The body of a small servo holds motor, gear axes and circuit board between two covers, which meet it at heights 0 and 20 mm on outlines of 40.15 x 20.15 and 39.8 x 19.8 mm, with four 2 mm screws passing at x ±17.8, y ±7.8. Both joints are stepped: the lower cover's lip, 0.8 mm high, enters the body except at the lead's end, toward -x, and a 0.6 mm lip on the body enters the upper cover. On y = 0 it locates a 10 x 3 mm bush at x -10 (top at 17.4), 2 mm steel pins at x 1.23 (foot at 14.9) and 10.26 (foot at 20.3), and a 16 x 20 mm motor at x 9.81, its face at 14.9 with a 5 mm boss and M1.6 holes at y ±5.5. The motor's 4.4 mm pinion reaches 19.2 and drives a 13.9 mm wheel on the first pin at 17.7 to 18.7; the gear on the second pin is hollow, 8.8 mm wide from 19.2 to 22.7. A board 16.6 mm wide and 1 mm thick lies at 3.5, from x -18.3 to 0.4, with its two corners at x -18.3 notched 2.8 mm square to pass the screw columns; stall puts 130 N on the bush and 85 N on the first pin; 100,000 a year.

Four axes and a board must sit true in one body, so it is moulded in glass-filled nylon, PA6-GF30, and cored from both ends onto a 1.5 mm deck. One core forms the motor's room and the other the gear side.

The second pin stands almost above the motor pinion. A bridge 7.4 mm across therefore rises over that pinion and carries the pin on a 0.8 mm roof. It clears the hollow gear by about 0.3 mm and is open toward the 13.9 mm wheel, with sides leaning 3° so the mould can shut off there.

The pin seats are 1.98 mm, tight on 2 mm pins. The first seat bears 85 / (2 x 2.05) = 21 MPa. The bush seat is 10.15 mm with eight crush ribs down to 9.91, which take up moulding scatter. The motor's boss wedges into a drafted 5 mm pilot, so it has no play once screwed down. Ledges with crush ribs grip the board's edges.

The part in CadQuery (millimetres):

```python
"""Middle case. The brief's height 0 is z = 6.6 here; x and y are the same."""

import math
import cadquery as cq

CASE_L = 40.15
CASE_W = 20.15
CASE_R = 1.2
LOW_SEAM, HIGH_SEAM = 6.6, 26.6
DRAFT, STEP_DRAFT = 0.5, 2
SHUT_DRAFT = 3  # edges of windows and notches, where a mould's cavity shuts on its core
EDGE_R, FINE_R = 0.3, 0.15
LEAD_IN = 0.3
WALL, FLOOR, RIB, INSIDE_R = 1.5, 1.3, 1.0, 0.4
THIN_WALL = 0.8
SKIRT, LIP_T, LIP_H, HIGH_LIP_H, LIP_PLAY = 0.85, 0.8, 0.8, 0.6, 0.1  # stepped joints
LIP_WALL = SKIRT + LIP_PLAY + LIP_T
OUTPUT_X = -10
SCREW_X, SCREW_Y = 17.8, 7.8
SCREW_CLEAR = 2.2
COLUMN_R = 2
SHIFT = 0.3
FINE_M, COARSE_M = 0.3, 0.4
MOTOR_TEETH, WHEEL1_TEETH = 12, 45
PINION1_TEETH, WHEEL2_TEETH = 12, 48
PINION3_TEETH, OUTPUT_TEETH = 14, 42
MESH_ROOM = 0.03
MIDDLE_X = OUTPUT_X + COARSE_M * (PINION3_TEETH + OUTPUT_TEETH) / 2 + MESH_ROOM
FAR_X = MIDDLE_X + FINE_M * (PINION1_TEETH + WHEEL2_TEETH) / 2 + MESH_ROOM
MOTOR_X = MIDDLE_X + FINE_M * (MOTOR_TEETH + WHEEL1_TEETH) / 2 + MESH_ROOM
DECK_Z, DECK_TOP = 21.5, 23
SEAT_Z = 24
BRIDGE_Z = 29
TIP_GAP = 0.3
BORE_BREAK = 0.1
WHEEL_LIFT = 0.3
WHEEL1_T = 1
WHEEL1_Z = SEAT_Z + WHEEL_LIFT
PIN_D = 2
MIDDLE_PIN_Z = DECK_Z
FAR_PIN_Z = 26.9
PIN_TIGHT = 0.02
MIDDLE_BOSS_D, FAR_BOSS_D, PIN_STEP_D = 5, 4.4, 4
BUSH_L = 3
BUSH_BOSS_D, BUSH_RELIEF_D = 12.6, 7
BUSH_SEAT_D, BUSH_RIB_D, BUSH_RIB_W, BUSH_RIBS = 10.15, 9.91, 1.2, 8  # crush ribs take up the moulding's scatter
HOOD_D, HOOD_ROOF, HOOD_TOP = 7.4, FAR_PIN_Z - THIN_WALL, 27.3  # bridge over the motor pinion
MOTOR_D = 16
MOTOR_PLAY = 0.1
MOTOR_BOSS_D = 5
MOTOR_SCREW_Y = 5.5
MOTOR_SCREW_CLEAR = 1.8
SCREW_PAD_D = 4
SCREW_PAD_Z = DECK_Z + 2
CRADLE_Z, CRADLE_T, CRADLE_END = 7.6, 1.2, 5.3
BOARD_X, BOARD_Z, BOARD_W, BOARD_T = -9.4, 10.1, 16.6, 1
BOARD_BACK = 8.9
BOARD_FRONT = 9.8
LEDGE_XS = (-13, -2)
LEDGE_Y = 7.2
BOARD_PLAY = 0.1
BOARD_ENDS = (BOARD_X - BOARD_BACK, BOARD_X + BOARD_FRONT)
GRIP_T, GRIP_TIGHT, GRIP_ROOT, GRIP_RAMP = 0.8, 0.05, 0.35, 1.2  # crush ribs on the board's edges
CORNERS = [(i * SCREW_X, j * SCREW_Y) for i in (-1, 1) for j in (-1, 1)]
MOTOR_SCREWS = [(MOTOR_X, j * MOTOR_SCREW_Y) for j in (-1, 1)]


def level(z):
    return cq.Workplane("XY", origin=(0, 0, z))


def tan(angle):
    return math.tan(math.radians(angle))


def lean(z):
    """How far the draft has drawn the case's wall in at this height."""
    return (z - LOW_SEAM) * tan(DRAFT)


def corner_squares(radius):
    """Four fields that fill the case's corners, each rounded about its screw."""
    return (
        cq.Sketch()
        .rarray(2 * (SCREW_X + radius), 2 * (SCREW_Y + radius), 2, 2)
        .rect(4 * radius, 4 * radius)
        .reset()
        .vertices()
        .fillet(radius)
    )


def room(z, height, wall=WALL):
    """The hollow inside the walls, between the four screw columns; it narrows away from z."""
    inset = wall + lean(z)
    hollow = (
        level(z)
        .rect(CASE_L - 2 * inset, CASE_W - 2 * inset)
        .extrude(height, taper=DRAFT)
        .faces(">Z" if height > 0 else "<Z")
        .edges()
        .fillet(INSIDE_R)
    )
    columns = level(z).placeSketch(corner_squares(COLUMN_R)).extrude(height, taper=-DRAFT)
    return hollow.cut(columns)


def joint_step(z, height, play, inner, cable_end=True):
    """The lip of a case joint, along the walls between the screw columns."""
    x, y = SCREW_X - COLUMN_R - LEAD_IN - play, SCREW_Y - COLUMN_R - LEAD_IN - play
    outer = SKIRT + play + lean(z)
    width = inner - SKIRT - play
    return (
        level(z)
        .pushPoints([(0, j * (CASE_W / 2 - outer - width / 2)) for j in (-1, 1)])
        .rect(2 * x, width)
        .pushPoints([(i * (CASE_L / 2 - outer - width / 2), 0) for i in ((-1, 1) if cable_end else (1,))])
        .rect(width, 2 * y)
        .extrude(height)
    )


def turned(points):
    """A profile of (radius, z) points revolved about the z axis."""
    return cq.Workplane("XZ").polyline(points).close().revolve(360, (0, 0, 0), (0, 1, 0))


def drafted_pin(d, z, height, angle=DRAFT):
    """A boss or core pin on the z axis, d across at height z, that narrows over the (signed) height."""
    return turned([(0, z), (d / 2, z), (d / 2 - abs(height) * tan(angle), z + height), (0, z + height)])


def seat(d, z, depth, lead=LEAD_IN):
    """A straight seat on the z axis with a lead-in at its mouth z; depth is signed."""
    return turned([
        (0, z),
        (d / 2 + lead * tan(30), z),
        (d / 2, z + math.copysign(lead, depth)),
        (d / 2, z + depth),
        (0, z + depth),
    ])


def bush_seat(z, depth):
    """A bush's seat on the z axis, with its crush ribs; depth is signed."""
    ribs = level(z).polarArray(BUSH_SEAT_D / 2, 0, 360, BUSH_RIBS).rect(BUSH_RIB_W, BUSH_RIB_W).extrude(depth)
    return (
        level(z)
        .circle(BUSH_SEAT_D / 2)
        .extrude(depth)
        .cut(ribs)
        .union(level(z).circle(BUSH_RIB_D / 2).extrude(depth))
        .union(drafted_pin(BUSH_SEAT_D + LEAD_IN, z, math.copysign(2 * LEAD_IN, depth), 30))
    )


def tip_d(teeth, module, shift):
    return module * (teeth + 2 + 2 * shift)


def hood_window():
    """The room that the first wheel takes out of the bridge. Under the roof it opens into the motor's pilot, and leans for the shut-off."""
    at_roof = tip_d(WHEEL1_TEETH, FINE_M, -SHIFT) + 2 * TIP_GAP + 2 * (HOOD_ROOF - WHEEL1_Z - WHEEL1_T) * tan(SHUT_DRAFT)
    return (
        drafted_pin(at_roof, HOOD_ROOF, DECK_TOP - HOOD_ROOF, SHUT_DRAFT)
        .union(drafted_pin(at_roof, HOOD_ROOF, BRIDGE_Z - HOOD_ROOF, -DRAFT))
        .translate((MIDDLE_X, 0, 0))
    )


# walls, gear deck and the steps of both joints
case = (
    level(LOW_SEAM)
    .placeSketch(cq.Sketch().rect(CASE_L, CASE_W).vertices().fillet(CASE_R))
    .extrude(HIGH_SEAM - LOW_SEAM, taper=DRAFT)
    .cut(room(LOW_SEAM, DECK_Z - LOW_SEAM))
    .cut(room(HIGH_SEAM, DECK_TOP - HIGH_SEAM, LIP_WALL))
    .union(joint_step(HIGH_SEAM, HIGH_LIP_H, LIP_PLAY, LIP_WALL).faces(">Z").edges().chamfer(BORE_BREAK))
    .cut(joint_step(LOW_SEAM, LIP_H + 2 * LIP_PLAY, 0, WALL + EDGE_R, cable_end=False))
)

# motor cradle with its steady rib, and the ledges of the board
bore, inside = MOTOR_D / 2 + MOTOR_PLAY, CASE_W - 2 * WALL + 2 * EDGE_R
cradle_h = CRADLE_Z - DECK_Z
cradle_x = MOTOR_X - CRADLE_END
cradle_side = level(DECK_Z).center(cradle_x - CASE_L / 2, 0).rect(CASE_L, CASE_L).extrude(cradle_h, taper=DRAFT)
cradle_plate = level(DECK_Z).center(cradle_x - CRADLE_T / 2, 0).rect(CRADLE_T, inside).extrude(cradle_h, taper=DRAFT)
cradle = (
    drafted_pin(2 * (bore + CRADLE_T), DECK_Z, cradle_h)
    .translate((MOTOR_X, 0, 0))
    .intersect(cradle_side)
    .union(cradle_plate)
    .cut(drafted_pin(2 * bore, DECK_Z, cradle_h, -DRAFT).translate((MOTOR_X, 0, 0)))
)
rib_start, rib_end = MOTOR_X + bore, CASE_L / 2 - WALL + EDGE_R
steady_rib = (
    level(DECK_Z)
    .center((rib_start + rib_end) / 2, 0)
    .rect(rib_end - rib_start, RIB + FINE_R)
    .extrude(cradle_h, taper=DRAFT)
)
ledges = (
    level(DECK_Z)
    .pushPoints([(x, j * (LEDGE_Y + inside / 2) / 2) for x in LEDGE_XS for j in (-1, 1)])
    .rect(RIB + FINE_R, inside / 2 - LEDGE_Y)
    .pushPoints([(x, 0) for x in BOARD_ENDS])
    .rect(RIB, RIB + FINE_R)
    .extrude(BOARD_Z + BOARD_T - DECK_Z, taper=DRAFT)
)
case = case.union(cradle).union(steady_rib).union(ledges)

# under each ledge a crush rib with a ramp, which grips the board's edge
ledge, ramp = BOARD_Z + BOARD_T, BOARD_Z - BOARD_PLAY
grip = (
    cq.Workplane("XZ")
    .polyline([(-GRIP_TIGHT, ledge), (-GRIP_TIGHT, ramp), (GRIP_ROOT, ramp - GRIP_RAMP), (GRIP_ROOT, ledge)])
    .close()
    .extrude(GRIP_T / 2, both=True)
)
sides = [(x, j * BOARD_W / 2, j * 90) for x in LEDGE_XS for j in (-1, 1)]
ends = [(x, 0, angle) for x, angle in zip(BOARD_ENDS, (180, 0))]
for x, y, angle in sides + ends:
    case = case.union(grip.rotate((0, 0, 0), (0, 0, 1), angle).translate((x, y, 0)))

# closed seat of the lower bush, boss of the middle pin
relief_z = SEAT_Z - BUSH_L - LEAD_IN
output, middle = (OUTPUT_X, 0, 0), (MIDDLE_X, 0, 0)
case = (
    case.union(drafted_pin(BUSH_BOSS_D, DECK_TOP, SEAT_Z - DECK_TOP, STEP_DRAFT).translate(output))
    .union(drafted_pin(BUSH_BOSS_D, DECK_Z, relief_z - FLOOR - DECK_Z, STEP_DRAFT).translate(output))
    .cut(bush_seat(SEAT_Z, -BUSH_L).translate(output))
    .cut(drafted_pin(BUSH_RELIEF_D, SEAT_Z - BUSH_L, -LEAD_IN, STEP_DRAFT).translate(output))
    .union(drafted_pin(MIDDLE_BOSS_D, DECK_TOP, SEAT_Z - DECK_TOP, STEP_DRAFT).translate(middle))
    .cut(seat(PIN_D - PIN_TIGHT, SEAT_Z, MIDDLE_PIN_Z - SEAT_Z).translate(middle))
)

# that seat runs through the deck; the pin stands on a step of the cradle, beside the motor
pin_step = (
    level(DECK_Z)
    .center(MIDDLE_X, 0)
    .circle(PIN_STEP_D / 2)
    .extrude(-RIB)
    .cut(level(DECK_Z).center(MOTOR_X, 0).circle(bore + CRADLE_T / 2).extrude(-RIB))
)
case = case.union(pin_step)

# bridge over the motor pinion, open toward the first wheel; it carries the far pin
motor, far = (MOTOR_X, 0, 0), (FAR_X, 0, 0)
bridge = (
    drafted_pin(HOOD_D, DECK_TOP, HOOD_TOP - DECK_TOP, 2 * DRAFT)
    .translate(motor)
    .union(drafted_pin(FAR_BOSS_D, HOOD_TOP, BRIDGE_Z - HOOD_TOP, STEP_DRAFT).translate(far))
    .cut(seat(PIN_D - PIN_TIGHT, BRIDGE_Z, FAR_PIN_Z - BRIDGE_Z).translate(far))
    .cut(hood_window())
)
case = case.union(bridge)

# the motor's boss wedges into the draft of its pilot, so it has no play when the screws lock it
case = case.cut(drafted_pin(MOTOR_BOSS_D, DECK_Z, HOOD_ROOF - DECK_Z).translate(motor))
case = case.cut(drafted_pin(MOTOR_BOSS_D + 2 * LEAD_IN, DECK_Z, LEAD_IN, 45).translate(motor))

# pads of the motor screws, and the screw holes
for x, y in MOTOR_SCREWS:
    case = case.union(drafted_pin(SCREW_PAD_D, DECK_TOP, SCREW_PAD_Z - DECK_TOP, STEP_DRAFT).translate((x, y, 0)))
    case = case.cut(drafted_pin(MOTOR_SCREW_CLEAR, SCREW_PAD_Z, DECK_Z - SCREW_PAD_Z).translate((x, y, 0)))
half = (HIGH_SEAM - LOW_SEAM) / 2
for x, y in CORNERS:
    for z, height in ((LOW_SEAM, half), (HIGH_SEAM, -half)):
        case = case.cut(drafted_pin(SCREW_CLEAR + 2 * half * tan(DRAFT), z, height).translate((x, y, 0)))

result = case
```
